Posts hold the bare 10 kV bars, switch jaws and fuse clips of a kiosk away from their earthed steel frame.

- Impulse level 75 kV: at least 120 mm through air from bar to frame, and 180 mm along the surface.
- Some of the bars also rest on surge arresters 130 mm high, on the same frame face.
- At each end a brass insert with an M8 thread, 20 mm across and 22 long, is cemented in, with 2 mm of cement round it.
- The nearest neighbour is an arrester of 44 mm radius, its axis 95 mm away.
- Load across the head: 430 N, when one earthing blade takes the operator's whole effort. Pull along the post: up to 3.5 kN, when a disconnector blade sticks.
- All posts lie level. Unheated housing, −40 to +40 °C, dust and condensation.
- 13 in each kiosk, 2600 a year.

Damp and dust settle on these posts for decades, and the surface must not track. Glazed porcelain suits that. The shape is round, so it is turned before firing.

**Height:** 130 mm, level with the arresters and 10 mm over the air distance needed.

**Sheds:** three ribs of 84 mm diameter on a 50 mm core stretch the surface path to about 210 mm. A plain post of this height would give little more than 130. Beside an arrester 95 − 44 − 42 = 9 mm stays free. All rib edges and roots are rounded.

**Ends:** each has a socket 24 mm across and 22 deep, for the insert and its cement. The foot widens to 72 mm round its socket.

**Strength:** the weakest section is at the bottom of the foot's socket, where the outside is already down to 50 mm: 430 × 108 / 11,600 mm³ = 4 MPa. That is little for porcelain; the cement's grip under the pull is to be tested.

The model, in OpenSCAD:

```openscad
// Post insulator. Indoor post for 12 kV, with a socket for a cemented insert in each end.

$fn = 128;

INSULATOR_H = 130;
INSERT_D = 20;
INSERT_H = 22;
CEMENT = 2;  // the gap round metal that is cemented to porcelain; the cement in it is left out
eps = 0.01;

function unit(v) = v / norm(v);

// The arc of radius r that rounds the corner p between its neighbours a and b.
function arc(a, p, b, r) =
    let (u = unit(a - p),
         v = unit(b - p),
         half = acos(u * v) / 2,
         centre = p + unit(u + v) * r / sin(half),
         start = p + u * r / tan(half) - centre,
         from = atan2(start.y, start.x),
         sweep = (u.x * v.y - u.y * v.x < 0 ? 1 : -1) * (180 - 2 * half),
         n = ceil(abs(sweep) * $fn / 360))
    [for (i = [0 : n]) centre + r * [cos(from + sweep * i / n), sin(from + sweep * i / n)]];

// A polygon; a third number rounds that corner.
module outline(points) {
    n = len(points);
    xy = [for (p = points) [p[0], p[1]]];
    polygon([for (i = [0 : n - 1])
        each len(points[i]) > 2
            ? arc(xy[(i + n - 1) % n], xy[i], xy[(i + 1) % n], points[i][2])
            : [xy[i]]]);
}

// Revolves a profile of radii and heights about z.
module turned(points) {
    rotate_extrude() outline(points);
}

// Rounded ribs for the profile of an insulator.
function sheds(core, rim, heights, thick) =
    [for (z = heights) each [
        [core, z - thick / 2, 3], [rim, z - thick / 2, thick / 3],
        [rim, z + thick / 4, thick / 3], [core, z + thick * 0.75, 3]]];

top = INSULATOR_H;

difference() {
    turned([[0, 0], [36, 0, 2], [36, 14, 4], [25, 22, 4],
            each sheds(25, 42, [42, 70, 98], 12),
            [25, top, 4], [0, top]]);
    for (z = [-eps, top - INSERT_H])
        translate([0, 0, z])
            cylinder(d = INSERT_D + 2 * CEMENT, h = INSERT_H + eps);
}
```
